This cover for a robot's controller lets thumbs work the power switch. Datum: the seam with the base, midway between M4 screws at x = ±32, y = ±48; x left, y rear, z up. The base fills 74.8 mm by y = -52.5 to 53.7, with 6 mm spigots, 0.8 high, at those screws. Keep below z = 40.

Sockets stand on the seam and face out:
- Both sides: 38.9 wide at y = -13.6 and 12.9 wide at y = 15.2, all 11.7 high.
- Left: 12 x 10.9 at y = 29.8.
- Right: a 3.4 mm button stem at y = 31.3, z = 4.3. Below it a tab of the base, 6.1 wide and 4.2 high, stands in the line of the wall and needs a notch.
- Rear: 6 x 7 at x = 0; 13.9 x 4.8 at x = ±13.

A switch stem tops out at (0, -14), z = 13; it needs 2.5 N over 0.25 mm. Four 2.2 mm tapping screws rise 6.3 mm past the seam at x = ±16.5, y = -32 and 33.

Toy bricks (4.8 mm studs, 8 mm pitch) clip on top, up to 0.3 kg. The board's lamps must show. 20,000 yearly.

A separate button cap would need a guide and another mould. Instead a 1 mm slot cuts a tongue, 41 mm long, in the roof, and a plunger under it stops 0.4 mm above the switch stem. Pressing bends the tongue 0.65 mm over 33.5 mm. In a 1.6 mm wall that is 0.14 % strain and under 1 N on top of the switch's 2.5 N.

That flexing and the visible lamps point to clear, smoked polycarbonate from a polished mould.

All socket openings are notches that run down to the rim, with 0.3 mm of play. The mould's core can shut them off, so no slides are needed. Four bosses hang from the roof to the board, with 1.7 mm pilots for the tapping screws. A 3 mm rim takes the M4 heads, and recesses under it fit the base's spigots.

A flat ridge at z = 28 carries 5 x 3 brick studs, 4.8 mm across and 1.9 mm high. They are cored, which avoids thick spots in the studs themselves. The plunger and the four bosses are still solid where they meet the 1.6 mm roof, 3.9 to 4.7 mm across, and two of the bosses stand under studs. Expect sink marks above all five; they spoil the look, not the function.

CAD program (FreeCAD, mm):

```python
"""Controller shell."""

import math
import FreeCAD as App
import Part
from FreeCAD import Vector

GRID = 8
HOLE = 4.2  # clearance for M4
DRAFT = 1
SIDES = (1, -1)  # left, right
STACK_HOLES = (64, 96)
POST_D = 7.4
FLANGE_T = 3
SHELL_WALL = 1.6
PORT_PLAY = 0.3
SHELL_HALF, SHELL_FRONT, SHELL_REAR = 37.4, -52.5, 53.7
SHOULDER_FRONT, SHOULDER_LEAN, SHOULDER_REAR = (-49.3, -41.5), 19, (41, 46)
SHOULDER_ROWS = [(-54, 10.5, 10.9, 11), (-42, 12.8, 13.2, 13.3), (-28, 13.7, 14.5, 15), (-14, 13.7, 16, 18.4), (0, 13.6, 18.2, 22.2),
                 (14, 13.5, 19.7, 25), (30, 13.5, 20.2, 25.8), (50, 13.5, 20, 25.4)]  # y; height at x = 38, 30 and 20
SPINE_ROWS = [(-54, 10, 12.3), (-40, 13.5, 16), (-28, 16, 19.3), (-14, 18, 22.9), (0, 19.2, 25.8), (14, 19.8, 27.5),
              (27, 20, 28), (41, 20, 28), (56, 20, 28)]  # y; half width and height of the ridge
SPINE_CHAMFER = (4, 3.4)
SPINE_NOSE = [(-50.4, -2), (-47.2, 10.5), (-38, 17.6)]
BROW_R, EAVES_R = 3.4, 1
STUD_D, STUD_BORE, STUD_H, STUDS, STUDS_Y = 4.8, 2.6, 1.9, (5, 3), 42.5  # toy brick standard: 4.8 at 8 pitch
TONGUE_ROOT, TONGUE_TIP, TONGUE_R, TONGUE_SLOT = (10, 19.5), (8.4, -21.5), 6.5, 1
BUTTON_Y = -14
SWITCH_H = 13
PLUNGER_D = 3.6
PLUNGER_GAP = 0.4
BOARD_SCREWS = [(x, y) for x in (-16.5, 16.5) for y in (-32, 33)]
JACK_W = 12.9
JACK_H = 11.7
JACKS_Y, MOTOR_JACK_Y, USB_Y, PAIR_Y = (-26.6, -13.6, -0.6), 15.2, 29.8, 31.3
USB_W = 12
USB_H = 10.9
PAIR_Z = 4.3
PAIR_HOLE = 4
PAIR_TAB = 6
PH_W = 13.9
PH_T = 4.8
HEADER_X = 13
DC_W = 6
DC_H = 7


def slope(degrees):
    return math.tan(math.radians(degrees))


def outline(points, rounded=(), radius=0):
    """A polygon with the corners of these numbers rounded."""
    ends, arcs = [], []
    for k, p in enumerate(points):
        if k not in rounded:
            ends.append((p, p))
            continue
        u = (points[k - 1] - p).normalize()
        v = (points[(k + 1) % len(points)] - p).normalize()
        half = u.getAngle(v) / 2
        start, end = p + u * (radius / math.tan(half)), p + v * (radius / math.tan(half))
        middle = p + (u + v).normalize() * (radius / math.sin(half) - radius)
        ends.append((start, end))
        arcs.append((k, Part.Arc(start, middle, end).toShape()))
    arcs = dict(arcs)
    edges = []
    for k in range(len(points)):
        if k in arcs:
            edges.append(arcs[k])
        edges.append(Part.LineSegment(ends[k][1], ends[(k + 1) % len(points)][0]).toShape())
    return Part.Face(Part.Wire(edges))


def both_sides(half):
    """The points of an outline that is symmetric about its Y axis."""
    return [*half, *((-x, y) for x, y in reversed(half))]


def pillar(d, z0, z1, at, draft=DRAFT):
    """Round bosses or cored holes that are d across at their tip z1 and widen toward their root z0."""
    height, way = abs(z1 - z0), Vector(0, 0, z1 - z0)
    root = d / 2 + height * slope(draft)
    if draft:
        return [Part.makeCone(root, d / 2, height, Vector(x, y, z0), way) for x, y in at]
    return [Part.makeCylinder(d / 2, height, Vector(x, y, z0), way) for x, y in at]


STACK = [(x * STACK_HOLES[0] / 2, y * STACK_HOLES[1] / 2) for x in SIDES for y in SIDES]


def shoulders(wall):
    """The hood over the jacks, or with a wall, the room under it."""
    def plan(z):
        half, lean = SHELL_HALF - 0.1 - wall - z * slope(0.6), z * slope(SHOULDER_LEAN) + 1.1 * wall
        nose, corner = SHOULDER_FRONT[0] + lean, SHOULDER_FRONT[1] + lean - 0.4 * wall
        side, rear = (y - wall - z * slope(4) for y in SHOULDER_REAR)
        back = [Vector(x, y, z) for x, y in [(half, corner), (half, side), (18, rear), (-18, rear), (-half, side), (-half, corner)]]
        front = Part.Arc(back[-1], Vector(0, nose, z), back[0]).toShape()
        return Part.Wire([*Part.makePolygon(back).Edges, front])

    def arch(y, side, middle, crown):
        rise = crown - side
        half = [(38, side - wall * math.hypot(1, rise / 16)), (30, middle - wall * math.hypot(1, rise / 16)), (20, crown - wall * math.hypot(1, rise / 30)), (7, crown + rise / 14 - wall)]
        points = [Vector(x, y, z) for x, z in both_sides(half)]
        under = Part.makePolygon([points[0], Vector(38, y, -3), Vector(-38, y, -3), points[-1]])
        roof = Part.BSplineCurve()
        roof.interpolate(Points=points, Parameters=[float(38 - p.x) for p in points])
        return Part.Wire([*under.Edges, roof.toShape()])

    hood = Part.makeLoft([plan(-1 if wall else 1), plan(30)], True, True)
    hood = hood.common(Part.makeLoft([arch(*row) for row in SHOULDER_ROWS], True, False, False, 8))
    brow = [e for e in hood.Edges if all(v.Y < -35 and v.Z > 8 for v in e.Vertexes)]
    hood = hood.makeFillet(BROW_R - wall, brow)
    if not wall:
        eaves = [e for e in hood.Edges if all(v.Z > 8 for v in e.Vertexes) and abs(e.CenterOfMass.x) > SHELL_HALF - 1]
        hood = hood.makeFillet(EAVES_R, eaves)
    return hood


def spine(wall):
    """The bevelled ridge that carries button and studs, or with a wall, the room under it."""
    def section(y, half, top):
        half, top, (out, down) = half - 0.4 * wall, top - wall, SPINE_CHAMFER
        edge = (half + out - 0.6 * wall, top - down + 0.5 * wall)
        points = [Vector(x, y, z) for x, z in both_sides([(edge[0] + 0.6, -3), edge, (half, top)])]
        return Part.makePolygon([*points, points[0]])

    rear, low = SHELL_REAR - 0.1 - wall, -1 if wall else 1
    (y0, z0), brow, crest = ((y + 0.9 * wall, z - 0.5 * wall) for y, z in SPINE_NOSE)
    foot = y0 + (brow[0] - y0) * (low - z0) / (brow[1] - z0)
    ridge = Part.makeLoft([section(*row) for row in SPINE_ROWS], True, False, False, 8)
    side = [(foot, low), brow, crest, (crest[0], 32), (rear - 32 * slope(0.6), 32), (rear, low)]
    side = outline([Vector(-30, y, z) for y, z in side], (1,), 6 - wall)
    return ridge.common(side.extrude(Vector(60, 0, 0)))


def port_notches():
    """Openings in the shell's rim, as solids that run out through its walls."""
    def notch(out, middle, wide, high, start):
        across = Vector(0, 0, 1).cross(out)
        half = [(wide / 2 + PORT_PLAY + high * slope(DRAFT), -1), (wide / 2 + PORT_PLAY, high + PORT_PLAY)]
        shape = outline([out * start + across * (middle + x) + Vector(0, 0, z) for x, z in both_sides(half)])
        return shape.extrude(out * 30)

    left, right, rear = Vector(1, 0, 0), Vector(-1, 0, 0), Vector(0, 1, 0)
    row = JACKS_Y[-1] - JACKS_Y[0] + JACK_W
    notches = [notch(out, way * y, wide, JACK_H, 33) for out, way in ((left, 1), (right, -1)) for y, wide in ((JACKS_Y[1], row), (MOTOR_JACK_Y, JACK_W))]
    notches += [notch(left, USB_Y, USB_W, USB_H, 33), notch(rear, 0, DC_W, DC_H, 50)]
    notches += [notch(right, -PAIR_Y, PAIR_TAB, PAIR_Z - PORT_PLAY, 33), Part.makeCylinder(PAIR_HOLE / 2, 30, Vector(-33, PAIR_Y, PAIR_Z), right)]
    return notches + [notch(rear, way * HEADER_X, PH_W, PH_T, 50) for way in SIDES]


SPINE_TOP = SPINE_ROWS[-1][2]

(root_x, root_y), (tip_x, tip_y) = TONGUE_ROOT, TONGUE_TIP


def tongue(grow):
    points = both_sides([(tip_x + grow, tip_y - grow), (root_x + grow, root_y)])
    face = outline([Vector(x, y, 14) for x, y in points], (0, 3), TONGUE_R + grow)
    return face.extrude(Vector(0, 0, SPINE_TOP))


flange = outline([Vector(x, y, 0) for x, y in both_sides([(SHELL_HALF, SHELL_FRONT), (SHELL_HALF, SHELL_REAR)])], range(4), 3)
shell = flange.extrude(Vector(0, 0, FLANGE_T))
shell = shell.fuse(shoulders(0))
shell = shell.fuse(spine(0))
shell = shell.cut(shoulders(SHELL_WALL))
shell = shell.cut(spine(SHELL_WALL))
shell = shell.cut(port_notches())

# the slot round the tongue that bends down onto the power switch
shell = shell.cut(tongue(TONGUE_SLOT / 2).cut(tongue(-TONGUE_SLOT / 2)))

# screw bosses and the button's plunger hang from the roof
bosses = pillar(4.2, SPINE_TOP, 0, BOARD_SCREWS, 0.5)
bosses += pillar(PLUNGER_D, SPINE_TOP, SWITCH_H + PLUNGER_GAP, [(0, BUTTON_Y)])
room = shoulders(SHELL_WALL / 2).fuse(spine(SHELL_WALL / 2))
shell = shell.fuse([boss.common(room) for boss in bosses])
shell = shell.cut(pillar(1.7, 0, 8.5, BOARD_SCREWS, 0.5))

studs = [((i - (STUDS[0] - 1) / 2) * GRID, STUDS_Y + (j - (STUDS[1] - 1) / 2) * GRID) for i in range(STUDS[0]) for j in range(STUDS[1])]
shell = shell.fuse(pillar(STUD_D, SPINE_TOP - 0.3, SPINE_TOP + STUD_H, studs, 0))
shell = shell.cut(pillar(STUD_BORE, SPINE_TOP + 0.1, SPINE_TOP + 0.1 + STUD_H, studs, 0))
shell = shell.cut(pillar(HOLE + 0.1, 0, FLANGE_T, STACK, 0))
shell = shell.cut(pillar(POST_D - 1.2, 0, 1, STACK, 0))

result = shell.removeSplitter()
Part.show(result)
```
